A locating frame on a robot's tool flange needs a piece that joins its flange plate to a front plate carrying three struts. Measured from the centre of the flange face, the flange plate reaches 12 mm forward and has a tongue 64 mm wide that ends 135 mm above the axis, while the front plate, 96 mm wide and 132 mm high, has its rear face 100 mm ahead and its middle 165 mm up; both are mild steel. The struts load the front plate with 5 kN along the axis, 135 mm above it, and with 1 kN across; the 250 mm tool flange behind the flange plate must stay clear, as must the wrist's gauge holder, which the frame turns past and which stands 133 to 157 mm from the axis and begins 37 mm behind the flange face, the frame works in a factory hall, and we build 800 a year.

This is a short bracket between two plates, loaded off its centre line. A piece of 80 x 80 x 4 mm square tube, sawn square at both ends, needs no other work and welds straight to both.

The size comes from the tongue. With 8 mm outer corners the tube has a flat 64 mm wide, exactly the tongue's width. It sits on the tongue's end, with its centre 175 mm above the axis. The front plate stands 8 mm past it on each side, which leaves room for a fillet.

It is 135 mm long and reaches 35 mm behind the flange face, so the tongue can be welded on both of its faces. There it passes 10 mm outside the tool flange. Its end turns past the gauge holder with only 2 mm to spare, so the welding jig needs a stop for that end.

The 5 kN acts 40 mm below the tube's centre: 200 N m on 27,800 mm³ is 7 MPa. The direct pull adds 4 MPa and the side load 3 MPa.

The part in CadQuery (millimetres):

```python
"""Gripper beam. z runs forward along the tube and y up; the origin is the middle of its rear end, 35 behind the flange face and 175 above the axis."""

import cadquery as cq


class GRIPPER:
    beam = (-35, 100)
    beam_size = 80
    wall = 4


def box_tube(wide, high, length):
    bore = (
        cq.Workplane("XY")
        .rect(wide - 2 * GRIPPER.wall, high - 2 * GRIPPER.wall)
        .extrude(length)
        .edges("|Z")
        .fillet(GRIPPER.wall)
    )
    return (
        cq.Workplane("XY")
        .rect(wide, high)
        .extrude(length)
        .edges("|Z")
        .fillet(2 * GRIPPER.wall)
        .cut(bore)
    )


beam = box_tube(GRIPPER.beam_size, GRIPPER.beam_size, GRIPPER.beam[1] - GRIPPER.beam[0])

result = beam
```
